The delivery robot's chassis stands on this plate, underside 39 mm above the floor. Datum: plate centre, on the drive axle; x sideways, y rearward.

- Two wheel forks, centred on x ±113, each pushing up 350 N. From there, x outward: M6 at (−11, −94), (18, −94), (0, −46), (0, 68); 5 mm dowels at (0, −70), (0, 10).
- Bridges, M6: (±203, −188/−148), (±42, 128/246).
- Skirt, M4: (±221, ±102), (±196, ±213), (0, ±250). It leaves 476.7 by 530.7, ends crowned to 743 radius.
- Motor driver, M4: (±68, 30/90).
- Speakers facing down at (0, −168), (0, 187); M3 on a 42 square.
- Bumper lead: 14 mm grommet at (−30, −238).

Tyres, 170 by 44, pass through at x ±197; their brakes, 94 across, reach in to ±141. Both swing with their arms, from 13 down and 8 forward to 16 up and 7 back. Castors sweep 60 radius at (±113, −182), swaying 14 along y, and at (±120, 187). Hands clear hair from below. 2,000 a year.

Most of the chassis bolts to this piece, so I want threads in the plate itself and no nuts underneath. Mild steel 6.35 mm thick gives an M6 screw six turns of thread. It is laser cut, then drilled, tapped and reamed in a jig, and powder coated with threads and dowel holes masked.

The wheel openings run 93 mm each way from the axle, 8 more than the tyre's radius, and leave 5 mm beside it. At its lowest the tyre reaches 89 mm forward at the plate's top, which leaves 4. That still leaves a strip of plate 12 to 14 mm wide outside.

The castor openings are 124 mm wide, 2 mm clear of the sweep, and lengthened by 14 each way. At x 113 the front one would reach y −258, but the plate ends at −256, so I open them through the plate's ends. Three slots of 34 by 5.5 let each speaker sound downward. The lower edges of outline, openings and slots are chamfered 0.4 mm for the hands that reach in. A hand that reaches through to a wheel's hub meets the upper edges too, and sharp ones could cut it, so in the wheel and castor openings they have the same 0.4 mm. The castor openings run out into the outline, so its upper edge is chamfered with them. The slots' upper edges stay plain, as the speakers cover them.

CAD program (CadQuery, mm):

```python
"""Bottom plate."""

import math
import cadquery as cq

BASE_W, BASE_L, CORNER_R = 490, 544, 98
END_CROWN, SIDE_CROWN = 750, 2500  # radii of the base's ends and sides, seen from above
BASE_T = 6.35
PLATE_INSET, EDGE_BREAK = 7, 0.4  # a hand meets the plate's edges, lower and upper, when it clears wheels and castors
SKIRT_SCREWS = [(x * sx, y * sy) for x, y in ((221, 102), (196, 213)) for sx in (-1, 1) for sy in (-1, 1)] + [(0, -250), (0, 250)]
CORD_HOLE = (-30, -238)
WHEEL_D = 170
WHEEL_W = 44
WHEEL_X = 197
ARM_X = 113
ARM_W = 56
BRAKE_D = 94
LEAD_IN = 0.5
CHEEK_BOLTS = [(-11, -94), (18, -94), (0, -46)]
CHEEK_DOWELS = [(0, -70), (0, 10)]
DOWEL_D = 5
SPRING_Y = 68
CASTOR_Y, FRONT_CASTOR_Y, REAR_CASTOR_X, CASTOR_HOLE, CASTOR_SWAY = 187, -182, 120, 124, 14  # a front castor sways so far each way with its arm
CASTOR_SPOTS = [(side * x, y) for x, y in ((ARM_X, FRONT_CASTOR_Y), (REAR_CASTOR_X, CASTOR_Y)) for side in (1, -1)]
BRIDGE_BOLTS = [(x, CASTOR_Y + y) for x in (-42, 42) for y in (-59, 59)]
SPAN_Y = -168
SPAN_BOLTS = [(x, SPAN_Y + y) for x in (-203, 203) for y in (-20, 20)]
SPEAKERS = [(0, SPAN_Y), (0, CASTOR_Y)]
SPEAKER_PITCH = 42
DRIVER_Y = 60
UNIT_SCREWS = [(x, y) for x in (-68, 68) for y in (-30, 30)]
PLATE_GROMMET_D = 14


def plan(inset):
    """The whole outline: crowned ends and sides, round corners."""
    side, end = cq.Vector(BASE_W / 2 - SIDE_CROWN, 0), cq.Vector(0, END_CROWN - BASE_L / 2)
    to_side, to_end, apart = SIDE_CROWN - CORNER_R, END_CROWN - CORNER_R, (end - side).Length
    along, way = (to_side**2 - to_end**2 + apart**2) / (2 * apart), (end - side).normalized()
    centre = side + way * along + cq.Vector(way.y, -way.x) * math.sqrt(to_side**2 - along**2)
    a, b = (centre - side).normalized(), (centre - end).normalized()
    corner = [centre + n * (CORNER_R - inset) for n in (a, (a + b).normalized(), b)]
    turn = [(p.x, p.y) for p in corner]
    half = [*turn, (0, inset - BASE_L / 2), *((-x, y) for x, y in turn[::-1]), (inset - BASE_W / 2, 0)]
    points = [(sign * x, sign * y) for sign in (1, -1) for x, y in half]
    outline = cq.Workplane("XY").moveTo(*points[0])
    for k in range(0, 16, 2):
        outline = outline.threePointArc(points[k + 1], points[(k + 2) % 16])
    return outline.close()


def castor_openings():
    """The room in which each castor swivels, open to the end of the bottom plate."""
    return (
        cq.Workplane("XY")
        .pushPoints(CASTOR_SPOTS)
        .slot2D(2 * CASTOR_SWAY + CASTOR_HOLE, CASTOR_HOLE, 90)
        .extrude(BASE_T)
        .union(
            cq.Workplane("XY")
            .pushPoints([(x, math.copysign(BASE_L / 2, y)) for x, y in CASTOR_SPOTS])
            .rect(0.7 * CASTOR_HOLE, BASE_L - 2 * CASTOR_Y)
            .extrude(BASE_T)
        )
    )


def on_cheeks(points):
    return [(side * (ARM_X + x), y) for side in (1, -1) for x, y in points]


def speaker_screws():
    return [(x + dx, y + dy) for x, y in SPEAKERS for dx in (-SPEAKER_PITCH / 2, SPEAKER_PITCH / 2) for dy in (-SPEAKER_PITCH / 2, SPEAKER_PITCH / 2)]


def unit_screws(middle):
    return [(x, y + middle) for x, y in UNIT_SCREWS]


brake, tyre, half = ARM_X + ARM_W / 2 - 4, WHEEL_W / 2 + 5, WHEEL_D / 2 + 8
side = [(brake, BRAKE_D / 2 + 4), (WHEEL_X - tyre, half), (WHEEL_X + tyre, half)]
wheel_opening = (
    cq.Workplane("XY")
    .polyline([(x, -y) for x, y in side] + side[::-1])
    .close()
    .extrude(BASE_T)
    .edges("|Z")
    .fillet(10)
)

plate = (
    plan(PLATE_INSET)
    .extrude(BASE_T)
    .cut(castor_openings())
    .cut(wheel_opening)
    .cut(wheel_opening.mirror("YZ"))
    .faces(">Z")
    .edges()
    .chamfer(EDGE_BREAK)  # all but holes and slots
)
plate = (
    plate.faces(">Z")
    .workplane(origin=(0, 0, 0))
    .pushPoints([(x + dx, y) for x, y in SPEAKERS for dx in (-11, 0, 11)])  # sound and air
    .slot2D(34, 5.5, 90)
    .cutThruAll()
    .faces("<Z")
    .edges()
    .chamfer(EDGE_BREAK)
)
for d, places in (
    (PLATE_GROMMET_D, [CORD_HOLE]),  # the bumper's lead
    (6, on_cheeks([*CHEEK_BOLTS, (0, SPRING_Y)]) + BRIDGE_BOLTS + SPAN_BOLTS),
    (4, SKIRT_SCREWS + unit_screws(DRIVER_Y)),
    (3, speaker_screws()),  # tapped
):
    plate = plate.faces(">Z").workplane(origin=(0, 0, 0)).pushPoints(places).hole(d)

result = (
    plate.faces(">Z")
    .workplane(origin=(0, 0, 0))
    .pushPoints(on_cheeks(CHEEK_DOWELS))  # reamed
    .cskHole(DOWEL_D, DOWEL_D + 2 * LEAD_IN, 90)
)
```
